Design the front end piece of a small stepper motor. It bolts the motor to a machine plate and carries the front bearing. Datum: the mounting face, z = 0, motor toward −z.

- Plate: 38.1 mm pilot hole, four M5 screws on a 47 mm square.
- Bearing: sealed, 22 mm outside, 7 mm wide, front face at z = −1. It takes 180 N radially and 180 N forward. The shaft through it is 8 mm, stepping to 6.35 mm at z = −0.4.
- Motor tube: 53 mm H7 bore, 56.5 mm outside, end face at z = −4.8, joined with sealant. The bearing's seat must be in line with the fit in this bore within 0.02 mm, as the rotor has only 0.1 mm of air.
- Four M3 tie screws at radius 22.5 mm, at 45° and every 90°, with tips at z = −3.4. No water may pass them.
- Eight coil ends, up to 9 mm wide, at 22.5° and every 45°, lie between radius 15.5 and 25 mm and reach z = −6.2. A locating key 3 mm wide, at 90° and from radius 24.5 to 26 mm, ends at z = −6.
- A pulley turns from z = 2.2 on. Width at most 65 mm.

We need 3,000 a year, for IP55.

Bearing, tube and plate all have to share one axis, so I put their fits on one piece. At 3,000 a year it is die-cast in A380, and only the fits, faces, flange edge and holes are machined.

The flange is 56.5 mm square and 4.8 mm thick. A 38.1 mm pilot stands 1.6 mm proud, which leaves 0.6 mm to the pulley. Behind the flange a 52.99 mm spigot enters the tube by 3.4 mm. The 22.01 mm bearing seat is held to the spigot's axis within 0.02 mm. Play in the two fits can add 0.04 mm, and the sum stays inside the rotor's 0.1 mm of air. Its lip takes the forward thrust on the outer ring only, as a 15 mm relief clears the inner ring.

Between the bearing boss and the spigot, a cast pocket goes down to z = −3 and gives the coil ends 3.2 mm of air. Drafted posts in it take the tie screws. Their holes are blind and end 2.5 mm short of the mounting face, so they cannot leak. Sealant closes the joint round the spigot. At the shaft only the bearing's own seals keep dust and water out, and a dust test and a jet test of the motor must still prove them for IP55. A 3.3 mm notch in the spigot takes the key.

CAD program (CadQuery, mm):

```python
"""Front shield."""

import math
import cadquery as cq

BODY_D = 56.5
FLANGE_T = 4.8
FLANGE_CORNER = 2.5
BOLT_SQUARE = 47
BOLT_D = 5.4
PILOT_D = 38.1
PILOT_H = 1.6
LEAD_IN = 0.4
EDGE = 0.2
REGISTER_FIT = 0.01  # the middle of h6, in the motor tube's H7
DRAFT = 2
CAST_R = 0.8
BEARING_D = 22
SEAT_D = BEARING_D + 0.01  # H6 on this size, so that the bearing still slides in the cold
SEAT_BOSS_D = 27
SEAT_RELIEF_D, SEAT_RELIEF = 15, 0.6
FRONT_BEARING_Z = -1
TIE_R = 22.5
TIE_ANGLES = (45, 135, 225, 315)
CAP_D = 52.4
CLOCK_ANGLE = 90
NOTCH_W = 3.3
NOTCH_DEPTH = 2.5
SHELL_STEP_D = 53
SHIELD_BACK = -8.2
SHIELD_FLOOR = -3
SHIELD_POCKET_D = 50.4
SHAFT_HOLE_D = 9
POST_W = 6
TIE_TAP_DEPTH = 5.7
M3_LEAD_IN = 3.8
M3 = 3


def slope(length, angle):
    return abs(length) * math.tan(math.radians(angle))


def half_section(*corners):
    """A turned piece's section through (radius, z) corners."""
    return cq.Workplane("XZ").polyline(corners).close()


def post_feet(r, angles, foot_z, top_z):
    """Footprints of drafted screw posts that run out into the outer wall."""
    width = POST_W + 2 * slope(top_z - foot_z, DRAFT)
    return (
        cq.Workplane("YX", origin=(0, 0, foot_z))
        .polarArray(r + POST_W, angles[0], 360, len(angles))
        .slot2D(2 * POST_W + width, width)
    )


def upright_edges(shape):
    """The corners where the screw posts meet the outer wall."""
    return shape.edges().filter(
        lambda e: e.BoundingBox().zlen > 2 and math.hypot(e.Center().x, e.Center().y) > TIE_R + POST_W / 4
    )


def spigot_notch(z):
    """The mouth of the notch that takes the locating key."""
    return (
        cq.Workplane("XY", origin=(0, 0, z))
        .polarArray(CAP_D / 2, CLOCK_ANGLE, 360, 1)
        .rect(2 * NOTCH_W, NOTCH_W)
    )


def shield_pocket():
    """The cast room for the front coil ends, between bearing boss, spigot and tie screw posts."""
    lean = slope(SHIELD_BACK - SHIELD_FLOOR, DRAFT + 1)
    pocket = half_section(
        (SEAT_BOSS_D / 2, SHIELD_BACK),
        (SHIELD_POCKET_D / 2, SHIELD_BACK),
        (SHIELD_POCKET_D / 2 - lean, SHIELD_FLOOR),
        (SEAT_BOSS_D / 2 + lean, SHIELD_FLOOR),
    ).revolve(360, (0, 0, 0), (0, 1, 0))
    posts = post_feet(TIE_R, TIE_ANGLES, SHIELD_FLOOR, SHIELD_BACK).extrude(SHIELD_FLOOR - SHIELD_BACK, taper=DRAFT)
    pocket = pocket.cut(posts)
    pocket = upright_edges(pocket).fillet(CAST_R + EDGE)
    pocket = pocket.faces(">Z").edges().fillet(CAST_R)
    return pocket.union(spigot_notch(SHIELD_BACK).extrude(NOTCH_DEPTH, taper=DRAFT + 1))


spigot, seat = (SHELL_STEP_D - REGISTER_FIT) / 2, SEAT_D / 2

turned = half_section(
    (0, PILOT_H),
    (PILOT_D / 2 - LEAD_IN, PILOT_H),
    (PILOT_D / 2, PILOT_H - LEAD_IN),
    (PILOT_D / 2, -FLANGE_T),
    (spigot, -FLANGE_T),
    (spigot, SHIELD_BACK + LEAD_IN),
    (spigot - LEAD_IN, SHIELD_BACK),
    (0, SHIELD_BACK),
).revolve(360, (0, 0, 0), (0, 1, 0))

bore = half_section(
    (0, PILOT_H),
    (SHAFT_HOLE_D / 2, PILOT_H),
    (SHAFT_HOLE_D / 2, FRONT_BEARING_Z + SEAT_RELIEF),
    (SEAT_RELIEF_D / 2, FRONT_BEARING_Z + SEAT_RELIEF),
    (SEAT_RELIEF_D / 2, FRONT_BEARING_Z),
    (seat, FRONT_BEARING_Z),
    (seat, SHIELD_BACK + LEAD_IN),
    (seat + LEAD_IN, SHIELD_BACK),
    (0, SHIELD_BACK),
).revolve(360, (0, 0, 0), (0, 1, 0))

shield = (
    cq.Workplane("XY")
    .rect(BODY_D, BODY_D)
    .extrude(-FLANGE_T)
    .edges("|Z")
    .chamfer(FLANGE_CORNER)
    .union(turned)
    .cut(shield_pocket())
    .cut(bore)
)
shield = (
    shield.copyWorkplane(cq.Workplane("XY"))
    .rarray(BOLT_SQUARE, BOLT_SQUARE, 2, 2)
    .hole(BOLT_D)
)
shield = (
    shield.copyWorkplane(cq.Workplane("YX", origin=(0, 0, SHIELD_BACK)))
    .polarArray(TIE_R, TIE_ANGLES[0], 360, len(TIE_ANGLES))
    .cskHole(M3, M3_LEAD_IN, 90, TIE_TAP_DEPTH)
)

result = shield
```
